The belt of a linear axis is changed through an opening in the top of each end housing, and this part closes it. Take the housing's inner face and flat top as datum. The opening starts at the inner face, open at that end, and is 66 mm long and 35.2 mm wide. The top is flat for 50 mm, then falls away on a 160 mm radius. Each long wall has a groove 1 mm deep, from 12.5 to 15.5 mm below the top, usable from 10 to 26 mm along. The belt's back runs 18 mm below the top. The slide comes right up to the inner face, so nothing may project past it. From 14 mm below the top the axis's profile butts against that face; there two lips, 1.5 mm thick, leave its belt trough 27.5 mm open. No load acts beyond handling; the part must come off without loose fasteners. Quantity: 3,000 a year.

The cover has to snap on, close the top and the open inner end, and come off again. I mould it in ABS, stiff enough for a cover and springy enough for short snap legs.

The shell has 2 mm walls and stands 5 mm high. At 39 mm it overlaps the opening by 1.9 mm on each side, and its underside follows the housing's flat and 160 mm curve. An apron reaches 16 mm down at the inner end, which leaves 2 mm above the belt.

Two legs, 1.5 mm thick and 16 mm wide along the wall, carry barbs that hook 0.5 mm behind the groove edges. The barbs' upper faces slope at 45°, so prying the cap up springs the legs inward.

A lug at the far end of the opening stops the cap from sliding away from the slide, with 0.27 mm of play, and two ribs brace apron, roof and lug. Toward the slide, the apron's foot stops against the profile's lips. Its 1° draft leaves 0.24 mm there, so the cap can creep that far past the inner face, until the slide pushes it back. As drawn, the cap therefore misses the need that nothing project there. The apron's outer face must lean the other way: foot flush with the inner face, top 16 × tan 1° = 0.28 mm back, and the shell's end carried on from there. The foot then meets the lips before anything projects, and the upper mould half can form that face. Mould slides form the barbs.

CAD program (CadQuery, mm):

```python
"""Cap."""

import math
import cadquery as cq

SLOT_R = 0.5
TROUGH_W = 35.2
HOUSING_L = 100
HOUSING_H = 90.5
SHAFT_X = 50
CROWN_R = 160                           # the housing's top falls away from x = SHAFT_X on
POCKET_L = 66
POCKET_W = TROUGH_W
CATCH_X = (10, 26)
CATCH_Z = 78
CAP_W, CAP_H, CAP_STRAIGHT = 39, 5, SHAFT_X
CAP_FLANK_R, CAP_NOSE_R, CAP_CROWN_R, CAP_EDGE_R = 64, 4, 130, 1.5
CAP_WALL, CAP_DRAFT, CAP_PLAY, CAP_APRON = 2, 3, 0.2, 16
LEG_T, BARB, BARB_H, BARB_LAND = 1.5, 0.7, 2.5, 0.5             # snap legs; a 45 degree back lets the cap be prised off
LUG_W, LUG_T, LUG_H = 18, 1.5, 4        # locating lug
RIB_Y, RIB_T, GUSSET = 7, 1.2, 8        # two ribs brace apron, roof and lug
DRAFT = 1


def housing_top(lift=0, crown=None):
    """All that lies under the housing's top, in the cap's coordinates; raised by lift, and crowned across with that radius."""
    half, depth = CAP_W, 2 * CAP_APRON
    fall = crown - math.sqrt(crown ** 2 - half ** 2) if crown else 0
    section = (
        cq.Workplane("YZ", origin=(SHAFT_X, 0, 0))
        .moveTo(half, lift - fall)
        .lineTo(half, -depth)
        .lineTo(-half, -depth)
        .lineTo(-half, lift - fall)
    )
    if crown:
        section = section.threePointArc((0, lift), (half, lift - fall))
    section = section.close()
    straight = section.extrude(-2 * SHAFT_X)
    bend = section.toPending().revolve(45, (0, -CROWN_R), (1, -CROWN_R))
    return straight.union(bend)


def cap_plan(z, wall):
    """The cap's pointed outline at height z, drawn in by a wall."""
    inset = z * math.tan(math.radians(CAP_DRAFT)) + wall
    half, flank, nose = CAP_W / 2 - inset, CAP_FLANK_R - inset, CAP_NOSE_R - inset
    # the flanks run into the rounded nose at (x, -y) and (x, y)
    turn = math.acos((flank - half) / (flank - nose))
    x = CAP_STRAIGHT + flank * math.sin(turn)
    y = flank * math.cos(turn) - (flank - half)
    return (
        cq.Workplane("XY", origin=(0, 0, z))
        .moveTo(CAP_STRAIGHT, half)
        .lineTo(inset, half)
        .lineTo(inset, -half)
        .lineTo(CAP_STRAIGHT, -half)
        .radiusArc((x, -y), -flank)
        .radiusArc((x, y), -nose)
        .radiusArc((CAP_STRAIGHT, half), -flank)
        .close()
        .val()
    )


def cap_dome(wall=0):
    """The cap's outer body, or with a wall the room inside it."""
    drop = CAP_APRON / 2
    roof = housing_top(CAP_H - wall, CAP_CROWN_R - wall)
    body = cq.Solid.makeLoft([cap_plan(-drop, wall), cap_plan(CAP_H + 1, wall)], True)
    return (
        cq.Workplane(obj=body)
        .intersect(roof)
        .edges()
        .filter(lambda e: min(v.Z for v in e.Vertices()) > 1 - drop
                and e.Center().x > wall + 1 and abs(e.Center().x - SHAFT_X) > 0.1)
        .fillet(SLOT_R if wall else CAP_EDGE_R)
    )


def drafted_plate(top, length, width, depth, draft):
    """A plate that hangs down from the centre of its top and narrows by the draft on every side."""
    inset = depth * math.tan(math.radians(draft))
    return (
        cq.Workplane("XY", origin=top)
        .rect(length, width)
        .workplane(offset=-depth)
        .rect(length - 2 * inset, width - 2 * inset)
        .loft(ruled=True)
    )


outside, room, housing = cap_dome(), cap_dome(CAP_WALL), housing_top()
half = POCKET_W / 2 - CAP_PLAY
crest, root = CATCH_Z - HOUSING_H - (BARB - CAP_PLAY), CAP_H - CAP_WALL
lug_x = POCKET_L - CAP_PLAY - LUG_T / 2

rib_plates = drafted_plate((0, -RIB_Y, root), 2 * HOUSING_L, RIB_T, CAP_APRON, DRAFT / 2).union(
    drafted_plate((0, RIB_Y, root), 2 * HOUSING_L, RIB_T, CAP_APRON, DRAFT / 2)
)
ribs = (
    cq.Workplane("XZ")
    .moveTo(CAP_WALL / 2, root)
    .lineTo(CAP_WALL / 2, -LUG_H - GUSSET)
    .lineTo(CAP_WALL / 2 + 2 * GUSSET, -LUG_H)
    .lineTo(lug_x, -LUG_H)
    .lineTo(lug_x, root)
    .close()
    .extrude(LUG_W, both=True)
    .intersect(rib_plates)
)

# apron that closes the belt opening
apron = drafted_plate((CAP_WALL / 2, 0, 0), CAP_WALL, 2 * half, CAP_APRON, DRAFT)

# snap legs
leg = (
    cq.Workplane("YZ", origin=(CATCH_X[0], 0, 0))
    .moveTo(half - LEG_T - CAP_PLAY, root)
    .lineTo(half - LEG_T, crest - BARB_H)
    .lineTo(half - CAP_PLAY, crest - BARB_H)
    .lineTo(half + BARB, crest - BARB_LAND)
    .lineTo(half + BARB, crest)
    .lineTo(half, crest + BARB)
    .lineTo(half, 0)
    .lineTo((CAP_W - CAP_WALL) / 2, 0)
    .lineTo((CAP_W - CAP_WALL) / 2, root)
    .close()
    .extrude(CATCH_X[1] - CATCH_X[0])
)

# lug against the opening's end
lug = drafted_plate((lug_x, 0, root), LUG_T, LUG_W, root + LUG_H, DRAFT)

cap = (
    outside.cut(room)
    .cut(housing)
    .union(apron)
    .union(leg)
    .union(leg.mirror("XZ"))
    .union(lug)
    .union(ribs)
)


def is_root(edge):
    """Whether an edge joins a leg, the lug or a rib to the roof."""
    p = edge.positionAt(0.5)
    return (edge.Length() > GUSSET and CAP_WALL - 0.05 < p.z < root + 0.05 and abs(p.y) < half - LEG_T
            and CAP_WALL + SLOT_R < p.x < POCKET_L and abs(p.x - SHAFT_X) > 0.1)


# blend legs, lug and ribs into the roof
cap = cap.edges().filter(is_root).fillet(SLOT_R)

result = cap
```
